Design the mount that holds a stepper motor on a router's belt reducer and lets the fitter tension the belt.

The motor is a NEMA 34: 86 mm square flange 8 mm thick, 73 mm pilot standing 2 mm out, four 6.5 mm holes on a 69.6 mm square. It weighs 3.9 kg, is 114 mm long and may lie horizontally.

The mount sits on the ends of four 16 mm posts, each taking an M6 screw with a 12 mm washer. From the motor's axis they stand at ±36 mm along the line to the driven pulley and ±58 mm across it. Nominal pulley distance is 94.6 mm; it must adjust by at least 2 mm each way. The motor's shaft passes through the mount, and its 36 mm pulley must fit through too.

At stall the motor gives 8.5 N m, which pulls the belt with 530 N. Quantity is 450 a year, for use in fine dust.

The motor has to slide toward and away from the driven pulley and then stay put, so the posts' holes become slots. The part is a flat plate, 96 × 140 × 8 mm, milled from 6061-T6 and anodised.

Each slot is 6.6 mm wide and 11.6 mm long and points along the pulley line. That gives the M6 screws 2.5 mm of movement each way and guides the plate straight while the belt is tightened. The slots lie 58 mm from the motor's axis, so the washers clear the motor's flange by 9 mm and can be tightened with the motor in place.

A 73.1 mm bore takes the pilot with 0.1 mm of play. The pilot centres the motor, and the 36 mm pulley fits through the same bore, so the motor can be removed with its pulley on.

The four motor holes are tapped M6 in the plate. The screws then go in from the motor's side, and no nuts are needed on the belt's side. Eight millimetres gives eight turns of thread.

The part in CadQuery (millimetres):

```python
"""Motor plate. Its slots take up the belt."""

import cadquery as cq

CLEAR = {3: 3.4, 4: 4.5, 5: 5.5, 6: 6.6, 8: 9, 10: 11}  # clearance holes

MOTOR_PLATE = (96, 140, 8)
POST_HOLES = (2 * 36, 2 * 58)
NEMA_PILOT = 73
NEMA_HOLES = (2 * 34.8, 2 * 34.8)


# A flat plate about the z axis, standing on z = 0.
plate = (
    cq.Workplane("XY")
    .box(*MOTOR_PLATE, centered=(True, True, False))
    .edges("|Z")
    .fillet(6)
)

# NEMA 34 mount: the pilot's bore and the tapped holes
plate = (
    plate.faces(">Z")
    .workplane(origin=(0, 0, 0))
    .hole(NEMA_PILOT + 0.1)
    .faces(">Z")
    .workplane(origin=(0, 0, 0))
    .rarray(*NEMA_HOLES, 2, 2)
    .hole(6)
)

result = (
    plate.faces(">Z")
    .workplane(origin=(0, 0, 0))
    .rarray(*POST_HOLES, 2, 2)
    .slot2D(CLEAR[6] + 5, CLEAR[6])
    .cutThruAll()
)
```
